- One of a pair that carries a 50 W motor's turn 1:1 to a parallel shaft, 142.5 mm away, by an HTD 3M belt 6 mm wide.
- Obstacle: another motor's round encoder cap, Ø36, stands in the belt's plane between the shafts, centred on the line that joins them.
- Round one shaft stand four screw heads, Ø5.5, on a Ø57 circle; one of them lies on that line. Pulley and belt must clear them.
- Both shafts Ø8 with a 2 mm key, 6 long.
- Torque 0.5 N m at peak, about 5,500 rpm, frequent reversing.
- 2,400 a year.

The encoder cap sets the size, since the torque would be content with far less. The strands must run more than 36 mm apart, with the belt's teeth inside that. At 45 teeth the tip diameter is 42.2 mm, which leaves about 2 mm between belt teeth and cap. The belt is then 2 × 142.5 + 45 × 3 = 420 mm, a stock length. The Ø45 flange still passes the screw heads with about 3 mm.

A larger pulley has more inertia, so it is aluminium and only 8 mm wide. 7075 stands up to the belt. The blank is turned, the grooves milled and the keyway broached.

An M3 set screw bears on the key. From the rim its hole would be a very long thread, so a Ø4 counterbore goes down to a radius of 13 mm and leaves 8 mm of thread. There is one flange, so the two pulleys can be mounted opposite ways and guide the belt between them.

The part in build123d (millimetres):

```python
"""J6 pulley."""

from collections import namedtuple
from itertools import count
from math import asin, cos, degrees, pi, radians, sin, tan
from build123d import *

LEAD_IN = 0.4
Hollow = namedtuple("Hollow", "ring body spigot shaft bore ring_bolts body_bolts screw count step seat end")
J1_UNIT = Hollow(110, 86, 60, 38, 29, 102, 76, 4, 12, 22, 44, 74)  # size 25
Pulley = namedtuple("Pulley", "teeth pitch width bore screw web", defaults=(0,))
SMALL_PULLEY = Pulley(30, 3, 8, 8, 3)
J6_PULLEY = SMALL_PULLEY._replace(teeth=45)  # the strands of the J6 belt pass above and below the J5 encoder
Groove = namedtuple("Groove", "depth root tip")
HTD, FLANK = {3: Groove(1.28, 0.95, 0.3), 5: Groove(2.2, 1.65, 0.5)}, 7  # HTD 3M and 5M grooves: depth, root and tip radii, and the flanks' flare
EDGE = 0.3
PULLEY_FLANGE = 0.9
PITCH = {2.5: 0.45, 3: 0.5, 4: 0.7, 5: 0.8, 6: 1, 8: 1.25, 10: 1.5}
KEY = {8: 2, 11: 4, 14: 5, 25: 3}
CLEAR = {2.5: 2.9, 3: 3.4, 4: 4.5, 5: 5.5, 6: 6.6, 8: 9}
CENTRE = [(0, 0)]


def polar(r, angle, about=(0, 0)):
    return about[0] + r * cos(radians(angle)), about[1] + r * sin(radians(angle))


def circle_of(d, count, start=0, about=(0, 0)):
    return [polar(d / 2, start + 360 * k / count, about) for k in range(count)]


def corners(width, height, about=(0, 0)):
    return [(about[0] + u * width / 2, about[1] + v * height / 2) for u, v in ((1, 1), (-1, 1), (-1, -1), (1, -1))]


def flipped(points):
    """The same places as seen from the opposite side."""
    return [(u, -v) for u, v in points]


WHEEL_SCREWS = circle_of((J1_UNIT.shaft + J1_UNIT.bore) / 2, 6, 30)
TOP, NEAR, REAR = Plane.XY, Plane.XZ, Plane.YZ
Cut = namedtuple("Cut", "kind name size top floor at cored turn", defaults=(CENTRE, 0, 0))
Turned = namedtuple("Turned", "outside inside sides", defaults=((), ()))


def tip_diameter(pulley):
    return round(pulley.teeth * pulley.pitch / pi - {3: 0.76, 5: 1.14}[pulley.pitch], 2)


def groove_side(pulley):
    """One side of the groove on +x: the foot of its flank, the flank's top, and where the tip radius runs into the land."""
    (depth, root, tip), r = HTD[pulley.pitch], tip_diameter(pulley) / 2
    middle = r - depth + root
    turn = FLANK + degrees(asin((root + tip - middle * sin(radians(FLANK))) / (r - tip)))
    return [polar(root, 90 + FLANK, (middle, 0)), polar(tip, FLANK - 90, polar(r - tip, turn)), polar(r, turn)]


def key_top(shaft):
    return shaft / 2 + 0.4 * KEY[shaft]


def keyway_top(shaft):
    return key_top(shaft) + 0.2


def pulley_blank(pulley):
    tip, at = tip_diameter(pulley), [(0, (pulley.width + PULLEY_FLANGE) / 2)]
    root, outside = tip / 2 - HTD[pulley.pitch].depth - 0.1, [(round(tip) + 3, 0, PULLEY_FLANGE), (tip, PULLEY_FLANGE, pulley.width)]
    if pulley.web:
        seat = pulley.width - pulley.web
        return Turned(outside, [(pulley.bore, 0, seat), (J1_UNIT.bore - 1, seat, pulley.width)],
                      [(TOP, [Cut("drill", "shaft screws", CLEAR[pulley.screw], pulley.width, seat - 0.5, WHEEL_SCREWS)])])
    mouth = min(root, pulley.bore / 2 + 3 * pulley.screw)
    return Turned(outside, [(pulley.bore, 0, pulley.width)], [(REAR, [
        Cut("recess", "spot face", pulley.screw + 1, tip / 2, mouth, at),
        Cut("tap", "set screw", pulley.screw, mouth, pulley.bore / 2 - 2, at)])])


def block(x0, x1, y0, y1, z0, z1):
    return Solid.make_box(x1 - x0, y1 - y0, z1 - z0, Plane((x0, y0, z0)))


def outline(points, radius=0):
    """A polygon; a third number rounds that corner, and radius rounds all others."""
    with BuildSketch() as sketch:
        Polygon(*[p[:2] for p in points], align=None)
        for p in points:
            if r := p[2] if len(p) > 2 else radius:
                fillet(sketch.vertices().sort_by_distance((*p[:2], 0))[0], r)
    face = sketch.face()
    return face if face.normal_at().Z > 0 else -face


def oblong(u0, u1, v0, v1, radius=0):
    return outline([(u0, v0), (u1, v0), (u1, v1), (u0, v1)], radius)


def prism(face, z0, z1, side=TOP):
    return side.offset(z0) * Solid.extrude(face, (0, 0, z1 - z0))


def spun(points):
    """A profile of (radius, z) revolved about z."""
    return Solid.revolve(NEAR * outline(points), 360, Axis.Z)


def cutter(cut, at, side):
    """What one machined feature takes away."""
    if cut.kind in ("face", "window"):
        width, height, corner = cut.size
        return [prism(Pos(at) * Rot(0, 0, cut.turn) * outline(corners(width, height), corner), cut.floor, cut.top + 0.5, side)]
    if cut.kind in ("island", "channel"):
        return [prism(cut.size, cut.floor, cut.top + 0.5, side)]
    if cut.kind == "rim":
        return [prism(oblong(-500, 500, -500, 500), cut.floor, cut.top + 0.5, side) - prism(cut.size, cut.floor - 1, cut.top + 1, side)]
    r, top, floor = cut.size / 2, cut.top, cut.floor
    points = [(0, top + 0.5), (r, top + 0.5), (r, floor)]
    if cut.kind == "seat":
        points[1:2] = [(r + LEAD_IN, top + 0.5), (r + LEAD_IN, top), (r, top - LEAD_IN)]
    if cut.kind == "chamfer":
        points[1:2] = [(r + top - floor, top + 0.5), (r + top - floor, top)]
    if cut.kind in ("back face", "drill", "tap", "ream"):
        points[:2] = [(0, top), (r, top)]
    if cut.kind == "tap":
        r -= PITCH[cut.size] / 2
        points += [(r, floor), (r, floor := floor - 2 * PITCH[cut.size])]
    if cut.kind == "ream":
        points += [(r := r - 0.1, floor), (r, floor := floor - 0.8)]
    point = r * tan(radians(20)) if cut.kind in ("drill", "tap", "ream") else 0
    return [side.location * Pos(at) * spun(points + [(0, floor - point)])]


def machine(sides):
    """Takes the listed features out of the part that is being built."""
    for side, cuts in sides:
        for cut in cuts:
            add([tool for at in cut.at for tool in cutter(cut, at, side)], mode=Mode.SUBTRACT)


def stepped(steps, out):
    """The (radius, z) corners of turned steps, each edge broken; out is 1 on a shaft and -1 in a bore."""
    points = []
    for k, (d, z0, z1) in enumerate(steps):
        r = d / 2
        before, after = (not 0 <= j < len(steps) or (d - steps[j][0]) * out > 0 for j in (k - 1, k + 1))
        edge = EDGE if z1 - z0 > 1 else 0.2
        points += [(r - out * edge, z0), (r, z0 + edge)] if before else [(r, z0)]
        points += [(r, z1 - edge), (r - out * edge, z1)] if after else [(r, z1)]
    return points


def bore_profile(piece):
    points = stepped(piece.inside, -1)
    blind = points and piece.inside[0][1] > piece.outside[0][1]
    return [(0, points[0][1]), (points[1][0], points[0][1])] + points[2:] if blind else points


def turned(piece):
    outside, inside = stepped(piece.outside, 1), bore_profile(piece) or [(0, piece.outside[-1][2])]
    with BuildPart() as part:
        with BuildSketch(Plane.XZ):
            Polygon(*outside, *reversed(inside), *([] if inside[0][0] else [(0, outside[0][1])]), align=None)
        revolve(axis=Axis.Z)
        machine(piece.sides)
    return part.part


def keyway(shaft, z0, z1):
    return block(0, keyway_top(shaft), -KEY[shaft] / 2, KEY[shaft] / 2, z0, z1)


def groove(pulley):
    (foot, shoulder, land), (_, root, tip) = groove_side(pulley), HTD[pulley.pitch]
    with BuildSketch() as gap:
        with BuildLine():
            Line(foot, shoulder)
            RadiusArc(shoulder, land, -tip)
            Line(land, (land[0] + pulley.pitch, 0))
            mirror(about=Plane.XZ)
            RadiusArc(foot, *flipped([foot]), -root)
        make_face()
    return gap.face()


pulley = J6_PULLEY

with BuildPart() as part:
    add(turned(pulley_blank(pulley)))
    with BuildSketch(Plane.XY.offset(PULLEY_FLANGE)):
        with PolarLocations(0, pulley.teeth):
            add(groove(pulley))
    extrude(amount=pulley.width, mode=Mode.SUBTRACT)
    if not pulley.web:
        add(keyway(pulley.bore, 0, pulley.width), mode=Mode.SUBTRACT)

result = part.part
```
